We need the sheet for a servo motor's stator core, about 2.23 million a year. The bonded stack is 156 mm long.

Outside, it is shrunk into an aluminium shell bored 176 mm, which is heated to 160 °C for assembly. The shell outgrows steel by 0.002 mm per kelvin, and the winding can reach 155 °C. The joint must still hold 150 N·m then; adhesive is allowed.

Inside, a magnet rotor of 116.6 mm diameter needs 0.7 mm of clearance all round. It puts about 0.9 T into the gap over eight poles, each 37 mm wide, at up to 200 Hz. Iron loss is the main heat source at speed.

The winding needs 36 slots. Each takes 84 wires of 0.85 mm, fed in through the slot's mouth, with a 0.25 mm liner.

At 200 Hz sheet thickness decides the heat: eddy loss rises with its square, so 0.5 mm sheet would have about twice that of 0.35 mm. M270-35A is chosen, insulated on both faces. At this quantity it comes from a progressive die, and the bonded stack is ground to its fit.

The bore is 118 mm. Teeth have parallel sides 5.6 mm apart, so they carry an even 0.9 × 10.3/5.6 = 1.7 T. The slots end at 77.5 mm radius. The 10.4 mm of yoke behind them takes half a pole's flux, 0.9 × 37/2, at 1.6 T. Each slot is 107 mm² and the wires fill 45 % of it. A 2.6 mm mouth lets them in.

The outside is 176.25 mm. That grip is gone at 155 °C, so twelve flats, 0.2 mm deep, hold epoxy. Over the stack they offer 22,000 mm² for 1,700 N, or 0.08 MPa. They lie behind every third tooth.

CAD program (CadQuery, mm):

```python
"""Stator lamination."""

from math import cos, radians, tan
import cadquery as cq

SHRINK_FIT = 0.25
STATOR_D = 176
STATOR_BORE = 118
STATOR_SHEET = 0.35
GLUE_FLATS, GLUE_LINE = 12, 0.2  # flats on the stack's back, behind every third tooth, hold the epoxy that bonds it to the shell
SLOTS, TOOTH, SLOT_MOUTH, SLOT_LIP, SLOT_TOP, SLOT_FLOOR, SLOT_R = 36, 5.6, 2.6, 60, 61, 77.5, 1


def slot_half(r):
    """Half the width of a slot between parallel teeth."""
    angle = radians(180 / SLOTS)
    return r * tan(angle) - TOOTH / 2 / cos(angle)


def both_sides(*corners):
    return [*corners, *[(x, -y) for x, y in reversed(corners)]]


def slot_outline():
    corners = both_sides((STATOR_BORE / 2 - 1, SLOT_MOUTH / 2), (SLOT_LIP, SLOT_MOUTH / 2), (SLOT_TOP, slot_half(SLOT_TOP)),
                         (SLOT_FLOOR, slot_half(SLOT_FLOOR)))[::-1]
    return cq.Sketch().polygon([*corners, corners[0]]).vertices(">X").fillet(SLOT_R).reset()


def stator_back():
    """The round of the shrink fit and the flats for the epoxy."""
    r = (STATOR_D + SHRINK_FIT) / 2
    return (
        cq.Workplane("XY")
        .circle(r)
        .extrude(STATOR_SHEET)
        .polarArray(r - GLUE_LINE, 180 / SLOTS, 360, GLUE_FLATS)
        .rect(r / 4, r / 4, centered=(False, True))
        .cutBlind(STATOR_SHEET)
    )


bore = cq.Workplane("XY").circle(STATOR_BORE / 2).extrude(STATOR_SHEET)
slots = (
    cq.Workplane("XY")
    .polarArray(0, 0, 360, SLOTS)
    .placeSketch(slot_outline())
    .extrude(STATOR_SHEET)
)

result = stator_back().cut(bore).cut(slots)
```
